Between a robot's drive axle and its removable wheel rim sits a hub that must let the rim and tyre come off outward without disturbing the axle. From the hub's inner face at 0, the axle's flange, 59.96 mm across, lies from 1 to 8 mm and has M5 threads on a 48 mm circle at 0, 120 and 240 degrees and a 5 mm dowel at -60 degrees on a 22 mm radius; the rim has a 90 mm bore from 8 to 16 mm, six M5 screw holes on a 110 mm circle, the first at 30 degrees, and a 124 mm bore further in. It passes 15 N m and 440 N, nothing may stand out beyond 16 mm, and 2,000 are made yearly.

Both neighbours must run true to one axis, so the hub is turned on both sides from 6061-T6.

- A 60 mm recess fits over the axle's flange. An 89.96 mm pilot centres the rim.
- The 122 mm outside passes through the rim's 124 mm bore, so the rim draws off once six screws are out.
- Those screws go into threads through 8 mm of the hub.
- The middle web is also 8 mm. The three axle screws are sunk 5 mm, which keeps their heads flush and leaves 3 mm under them.

Friction carries the torque: three screws at 5 kN, with 0.15 friction at 24 mm, hold 54 N m against 15. The dowel's hole is 5.2 mm, so it doesn't fight the pilot. It only catches the hub if the joint slips.

The model, in CadQuery:

```python
"""Wheel hub. Z runs outward along the axle from the robot's middle; the hub's inner face, the brief's 0, lies at Z = 230."""

import math
import cadquery as cq

CLEAR = {3: 3.4, 4: 4.5, 5: 5.5, 6: 6.6, 12: 12.5}  # ISO 273, medium; M12 is closer
LEAD_IN = 0.5
PILOT_PLAY = 0.04
DOWEL_FREE = 5.2
WHEEL_Y1 = 246
HUB_PILOT_R = 45
RIM_SCREW_R = 55
HUB_SCREW_R = 24
HUB_DOWEL_R = 22
HUB_DOWEL_ANGLE = -60
HUB_R, HUB_Y0, HUB_Y1, HEAD_SINK = 61, 230, 238, 5
AXLE_FLANGE_R = 30


def polar(r, angles):
    return [(r * math.cos(math.radians(a)), r * math.sin(math.radians(a))) for a in angles]


RIM_HOLES, HUB_HOLES, HUB_DOWEL = polar(RIM_SCREW_R, range(30, 360, 60)), polar(HUB_SCREW_R, (0, 120, 240)), polar(HUB_DOWEL_R, [HUB_DOWEL_ANGLE])

c, pilot = LEAD_IN, HUB_PILOT_R - PILOT_PLAY / 2

# (radius, z) with z rising
outside = [(HUB_R - c, HUB_Y0), (HUB_R, HUB_Y0 + c), (HUB_R, HUB_Y1), (pilot, HUB_Y1), (pilot, WHEEL_Y1 - 1), (pilot - 1, WHEEL_Y1)]
inside = [(AXLE_FLANGE_R + c, HUB_Y0), (AXLE_FLANGE_R, HUB_Y0 + c), (AXLE_FLANGE_R, HUB_Y1), (0, HUB_Y1), (0, WHEEL_Y1)]

hub = (
    cq.Workplane("XZ")
    .polyline([*outside, *inside[::-1]])
    .close()
    .revolve(360, (0, 0, 0), (0, 1, 0))
)

hub = (
    hub.faces(">Z")
    .workplane(origin=(0, 0, WHEEL_Y1))
    .pushPoints(RIM_HOLES)
    .hole(5)
    .pushPoints(HUB_HOLES)
    .cboreHole(CLEAR[5], 9.5, HEAD_SINK)
    .pushPoints(HUB_DOWEL)
    .hole(DOWEL_FREE)
)

result = hub
```
